- Closes one end of a drone's body, holds two plates apart and carries the rims of two plastic shells.
- Datum: body centre, lower shell's rim at z = 0, this end toward -y.
- Plates: faces at z = 7 and 37, edge at y = -178.6, M3 clearance holes at (±24, -175).
- Shells: rims at z = 0 and 44, M3 screws at (±61, -142.5). Their outline, to be met flush, runs through (±42, -182), (±56, -166), (±56, -158), (±68, -143) and (±68, -136).
- The upper shell's two tongues, at x = ±20, reach 2.5 mm below its rim, out to y = -178.7.
- Side frames end at y = -135.9.
- A hard landing pulls each lower shell screw down with about 19 N.
- Outdoors, in rain and sun. 240 a year.

The piece needs threads at four levels: two for the shells and two for the plates. A bent strip has no metal for them, so I mill it from 6061-T6.

The wall is 3 mm at the nose, which leaves the cover's tongues 0.3 mm. At x = ±24 it swells into posts that stand only from z = 7 to 37. The plates therefore lie inside the band, and their edges are hidden. The corners at x = ±61 stay solid over the full 44 mm, with at least 4 mm of metal round each shell screw.

All threads are blind M3, 6.5 mm deep. The concave corners have a radius of 4.5 mm, so that a stout cutter can reach down the full height. The ends stop at y = -136.1, which leaves 0.2 mm to the side frames, so the plates and not the seams place the piece.

The model, in CadQuery:

```python
"""Band end."""

import cadquery as cq

ARM_Z = 412
PITCH = {2: 0.4, 2.5: 0.45, 3: 0.5, 4: 0.7, 10: 1}
THREAD_DEPTH = {2: 5, 2.5: 5, 3: 6.5}
BAND_Z, BAND_H, BAND_WALL = 390, 44, 3
NOSE, NOSE_X, HULL_X, CORNER_Y = 182, 42, 56, 166
STEP_Y = 158
CHEEK_X = 68
CHEEK_Y = 143
SEAM_Y = 136
BAND_R = 4.5  # inside corners
CORE_H = 30
CORE_LOW, CORE_HIGH = ARM_Z - CORE_H / 2, ARM_Z + CORE_H / 2
END_POST = (24, 175)
CORNER_POST = (61, 142.5)


def both_sides(half):
    """A right half's corners, followed by their mirror image."""
    return [*half, *[(-p[0], *p[1:]) for p in reversed(half)]]


def prism(corners, low, high):
    """A prism through corners (x, y) or (x, y, radius)."""
    body = cq.Workplane("XY", origin=(0, 0, low)).polyline([c[:2] for c in corners]).close().extrude(high - low)
    for x, y, radius in [c for c in corners if len(c) > 2]:
        body = body.edges(cq.selectors.NearestToPointSelector((x, y, (low + high) / 2))).fillet(radius)
    return body


def tapped(body, size, points, low, high):
    """Blind threads from below and above, with the tap drill's holes beyond them."""
    depth = THREAD_DEPTH[size]
    for diameter, reach in ((size, depth), (size - PITCH[size], depth + 2 * PITCH[size])):
        for start, length in ((low, reach), (high, -reach)):
            drill = cq.Workplane("XY", origin=(0, 0, start)).pushPoints(points).circle(diameter / 2).extrude(length)
            body = body.cut(drill)
    return body


def post(wall, reach):
    """A swelling of the band's wall, which lies at y = -wall, that reaches in to y = -reach."""
    half = [(3.5, -reach, 4), (11, -wall, BAND_R), (15, -wall), (15, -wall - 1)]
    return prism(both_sides(half), CORE_LOW - BAND_Z, CORE_HIGH - BAND_Z)


wall, seam = NOSE - BAND_WALL, SEAM_Y + 0.1
outside = [(NOSE_X, -NOSE), (HULL_X, -CORNER_Y), (HULL_X, -STEP_Y, BAND_R), (CHEEK_X, -CHEEK_Y), (CHEEK_X, -seam)]
inside = [(HULL_X + 1, -seam, 2), (HULL_X - BAND_WALL, -CHEEK_Y, 4), (HULL_X - BAND_WALL, -CORNER_Y + 1.1, BAND_R), (NOSE_X - 1.4, -wall, BAND_R)]

band = prism(both_sides(outside + inside), 0, BAND_H)
for side in (-1, 1):
    band = band.union(post(wall, END_POST[1] - 4.5).translate((side * END_POST[0], 0, 0)))

band = tapped(band, 3, both_sides([(CORNER_POST[0], -CORNER_POST[1])]), 0, BAND_H)
band = tapped(band, 3, both_sides([(END_POST[0], -END_POST[1])]), CORE_LOW - BAND_Z, CORE_HIGH - BAND_Z)

result = band
```
